An ultrasonic atomizer works under liquid in a closed chamber. It hangs from the chamber's lid by one support at each end, so that both come out together. The datum is the lid's underside.

- Atomizer: 273.4 long, 69 wide, 47 high, 970 g, its underside 150 below the datum.
- Threads: M4, 8 deep, in the underside, two at each end, 24 apart and 14.2 in from the end.
- It goes in between the supports from the side.
- A float hangs 9 beyond one end of the atomizer.
- The lid is 4 mm stainless steel 316 and may be welded.
- Peroxide solution up to 50 °C, always wet.
- 200 a year.

The threads face down, so the support has to reach under the atomizer. An L does that with one bend. I cut it from 2 mm stainless 316, the lid's own steel, fold it and weld its top edge to the lid.

The upright is 152 mm tall and stands 2 mm off the atomizer's end, which gives play for sliding it in sideways. With the sheet's own 2 mm, that leaves 5 mm to the float. The foot turns in by 28 mm and has two 4.5 mm holes, so the screws have a little room if the weld pulls the upright.

At 44 mm wide there are 10 mm of metal beside each hole centre. Strength is no issue: half the weight, 4.8 N at 17 mm, bends the foot with 3 MPa.

CAD program (FreeCAD, mm):

```python
"""Atomizer hanger. The lid's underside, the brief's datum, is at z = 846 (LID_Z); the atomizer's middle is at x = 0, y = 0."""

import math
import FreeCAD as App
import Part
from FreeCAD import Vector

SIDES = (1, -1)
CLEAR = {3: 3.4, 4: 4.5, 5: 5.5, 6: 6.6, 8: 9}  # clearance holes


def grid(centre, a, b):
    """The corners of a rectangle a by b."""
    return [(centre[0] + i * a / 2, centre[1] + j * b / 2) for j in SIDES for i in SIDES]


PLATE_T = 4
SHEET_T = 2
SHELF_Z = 680
SEAL_T = 2
CELL_TOP = 840
FOOT_T = 3
CELL_Z = SHELF_Z + FOOT_T
LID_Z = CELL_TOP + PLATE_T + SEAL_T
FOGGER = (69, 273.4, 47)
FOGGER_Y = 121
FOGGER_Z = CELL_Z + 13
FOGGER_FIX = grid((0, FOGGER_Y), 24, 245)
RIGHT = Vector(1, 0, 0)


def make_atomizer_hanger():
    y, low = -FOGGER[1] / 2 - 2 * SHEET_T, FOGGER_Z - SHEET_T
    inside, outside = SHEET_T, 2 * SHEET_T  # bend radii
    bend_y, bend_z = y + outside, low + outside

    def at(b, c):
        return Vector(-22, b, c)

    def bend(r):
        d = r * math.sqrt(0.5)
        return Part.Arc(at(bend_y - r, bend_z), at(bend_y - d, bend_z - d), at(bend_y, bend_z - r))

    section = Part.Wire([edge.toShape() for edge in (
        Part.LineSegment(at(y, LID_Z), at(y, bend_z)),
        bend(outside),
        Part.LineSegment(at(bend_y, low), at(y + 28, low)),
        Part.LineSegment(at(y + 28, low), at(y + 28, low + SHEET_T)),
        Part.LineSegment(at(y + 28, low + SHEET_T), at(bend_y, low + SHEET_T)),
        bend(inside),
        Part.LineSegment(at(y + SHEET_T, bend_z), at(y + SHEET_T, LID_Z)),
        Part.LineSegment(at(y + SHEET_T, LID_Z), at(y, LID_Z)),
    )])
    hanger = Part.Face(section).extrude(RIGHT * 44)
    for x, b in FOGGER_FIX[2:]:
        hanger = hanger.cut(Part.makeCylinder(CLEAR[4] / 2, SHEET_T, Vector(x, b - FOGGER_Y, low)))
    return hanger


result = make_atomizer_hanger()
Part.show(result)
```
